Two identical carriers in each robot wrist, 800 a year, hold a gear shaft that passes 38 N m at up to 2,160 rpm, and one of the two is also the pivot on which the wrist tilts, with about 4 kN of radial load. Heights count from the seat on the housing, which has a 60 mm bore and six M6 threads on a 78 circle, 14 deep: the shaft's 20 x 42 x 12 bearings lie at −12 to 0 and 28 to 40, the pivot's 95 x 120 x 13 bearing at 20 to 33, and a 90 x 110 x 12 lip seal runs at 6 to 18. Grease has to get past the shaft bearings from end to end; the room round the carrier is 96 mm across up to 32 and 128 above, and a gear face turns at 44.

Everything here shares one axis, so it is a turned part, and C45 lets the seal's track be hardened. Track and bearing seats are ground afterwards.

Outside, the steps grow upward: a 60 spigot, the 90 track, the 95 seat and a 101 lip. The pivot bearing comes on from below, over the track, and stands against the lip. The lip starts at 33, just above the narrow part of the room, so the same piece fits both places.

Inside, a 34 mm bore between the two 42 seats leaves a shoulder for each outer ring. Six M6 heads are sunk 9 mm into the top, which keeps them under the gear and leaves 3 mm of steel behind the pivot bearing's seat. Their 40 mm screws reach 12 mm into the housing. Two 5 mm holes on a 51 circle, drilled from both ends, let the grease past with 2 mm of wall on either side.

The model, in CadQuery:

```python
"""Bearing cartridge."""

import cadquery as cq

EDGE = 0.5
PLAY = 0.04
SEAT_GRIP = 0.01
CLEARANCE = {6: 6.6}
COUNTERBORE = {6: 11}
BEARINGS = {"6004": (20, 42, 12), "6819": (95, 120, 13)}
FORK_SEAL = (90, 110, 12)
KNUCKLE_SIDE = 46
CROSS_BEARINGS = (34, 74)
CARTRIDGE_D, CARTRIDGE_SCREWS, FORK_SEAL_Y, FORK_BEARING_Y = 60, (6, 78, 6), 52, 66  # screws: count, circle, m


def seat_for(bearing):
    return BEARINGS[bearing][0] + SEAT_GRIP


def bore_for(bearing):
    return BEARINGS[bearing][1] - SEAT_GRIP


CARTRIDGE_TOP, CARTRIDGE_LIP = CROSS_BEARINGS[1] + BEARINGS["6004"][2] - KNUCKLE_SIDE, FORK_BEARING_Y + BEARINGS["6819"][2] - KNUCKLE_SIDE
CARTRIDGE_FOOT, CARTRIDGE_SUNK, CARTRIDGE_WAYS = CROSS_BEARINGS[0] - KNUCKLE_SIDE, 9, (51, 5)  # the grease passes the bearings by two ways: circle, size
FORK_TRACK = FORK_SEAL_Y + FORK_SEAL[2] - KNUCKLE_SIDE


def half_section():
    """The closed half section, anticlockwise, with its square outside corners chamfered."""
    foot_r, neck_r = (CARTRIDGE_D - PLAY) / 2, CARTRIDGE_D / 2
    seal_r, seat_r, flange_r = FORK_SEAL[0] / 2, seat_for("6819") / 2, 101 / 2
    bore_r, waist_r = bore_for("6004") / 2, 34 / 2
    flange_top, shoulder = CARTRIDGE_LIP + 4, CROSS_BEARINGS[1] - KNUCKLE_SIDE
    return [
        # outside, from the foot up
        (foot_r - EDGE, CARTRIDGE_FOOT),
        (foot_r, CARTRIDGE_FOOT + EDGE),
        (foot_r, 0),
        (seal_r - 1, 0),
        (seal_r, 3),
        (seal_r, FORK_TRACK),
        (seat_r - EDGE, FORK_TRACK),
        (seat_r, FORK_TRACK + EDGE),
        (seat_r, CARTRIDGE_LIP),
        (flange_r - EDGE, CARTRIDGE_LIP),
        (flange_r, CARTRIDGE_LIP + EDGE),
        (flange_r, flange_top - EDGE),
        (flange_r - EDGE, flange_top),
        (neck_r, flange_top),
        (neck_r, CARTRIDGE_TOP - EDGE),
        (neck_r - EDGE, CARTRIDGE_TOP),
        # inside, from the top down
        (bore_r + EDGE, CARTRIDGE_TOP),
        (bore_r, CARTRIDGE_TOP - EDGE),
        (bore_r, shoulder),
        (waist_r + EDGE, shoulder),
        (waist_r, shoulder - EDGE),
        (waist_r, EDGE),
        (waist_r + EDGE, 0),
        (bore_r, 0),
        (bore_r, CARTRIDGE_FOOT + EDGE),
        (bore_r + EDGE, CARTRIDGE_FOOT),
    ]


def make_bearing_cartridge():
    count, circle, m = CARTRIDGE_SCREWS
    way_circle, way_d = CARTRIDGE_WAYS
    body = cq.Workplane("XZ").polyline(half_section()).close().revolve(360, (0, 0), (0, 1))

    # screws
    body = (
        body.copyWorkplane(cq.Workplane("XY", origin=(0, 0, CARTRIDGE_LIP + 4)))
        .polarArray(circle / 2, 180 / count, 360, count)
        .cboreHole(CLEARANCE[m], COUNTERBORE[m], CARTRIDGE_SUNK)
    )

    # grease ways
    ways = (
        cq.Workplane("XY", origin=(0, 0, CARTRIDGE_FOOT - 1))
        .pushPoints([(way_circle / 2, 0), (-way_circle / 2, 0)])
        .circle(way_d / 2)
        .extrude(CARTRIDGE_TOP - CARTRIDGE_FOOT + 2)
    )
    return body.cut(ways)


result = make_bearing_cartridge()
```
